This is the window through which a tilting 1080p camera looks out of an underwater vehicle's dry cabin.

- Outside pressure 0.5 MPa (50 m), in fresh, chlorinated or sea water.
- It stands on a flat metal flange with a 64 mm bore. An O-ring of 2 mm cord lies in a face groove from 68 to 73.6 mm diameter.
- A clamping ring holds it by its edge: pocket 77.3 mm in diameter and 3 mm deep from the flange face, then a 70.4 mm bore, with a 0.6 mm chamfer on the edge where the pocket's floor meets the bore.
- The camera tilts ±60° about an axis 11 mm behind the flange face. The lens's outer corner sweeps a radius of 32.3 mm about it.
- The view must be clear and free of seams over the whole tilt.
- 120 a year, identical and replaceable.

A wide tilt calls for a hemisphere rather than a flat window. Clear acrylic is moulded in a polished single-cavity tool; that gives both faces their finish and keeps the wall even, which a blown or drawn sheet would not.

The outside radius is 35 mm, to pass the ring's bore, and the wall is 3 mm. Stress at 50 m is 0.5 × 33.5 / (2 × 3) = 2.8 MPa. The sphere's centre lies 3 mm ahead of the flange, and the lens corner clears the inside by about 1.7 mm at the closest place.

A flat rim, 77 mm across and 3 mm thick, covers the O-ring and fills the ring's pocket. A 0.8 mm fillet joins it to the sphere. The rim's side has draft for the tool.

The gate sits on a flat cut 0.8 mm into the rim. That leaves 0.95 mm to the ring's pocket for the gate's stub, and keeps the mark out of the view.

The part in build123d (millimetres):

```python
"""Dome."""

from build123d import *

DOME_R, DOME_WALL, DOME_RIM_D, DOME_RIM_T = 35, 3, 77, 3
DOME_GATE_FLAT = DOME_RIM_D / 2 - 0.8  # a flat on the rim keeps the gate's stub clear of the ring

inner = DOME_R - DOME_WALL
with BuildPart() as dome:
    with BuildSketch(Plane.XZ) as section:
        with BuildLine():
            Polyline((inner, DOME_RIM_T), (inner + 0.1, 0), (DOME_RIM_D / 2, 0), (DOME_RIM_D / 2 - 0.1, DOME_RIM_T), (DOME_R, DOME_RIM_T))
            CenterArc((0, DOME_RIM_T), DOME_R, 0, 90)
            CenterArc((0, DOME_RIM_T), inner, 0, 90)
            Line((0, DOME_RIM_T + inner), (0, DOME_RIM_T + DOME_R))
        make_face()
        fillet(section.vertices().sort_by_distance((DOME_R, DOME_RIM_T, 0))[0], 0.8)
    revolve(axis=Axis.Z)
    split(bisect_by=Plane((DOME_GATE_FLAT, 0, 0), z_dir=(DOME_RIM_T, 0, 0.1)), keep=Keep.BOTTOM)  # with the rim's draft

result = dome.part
```
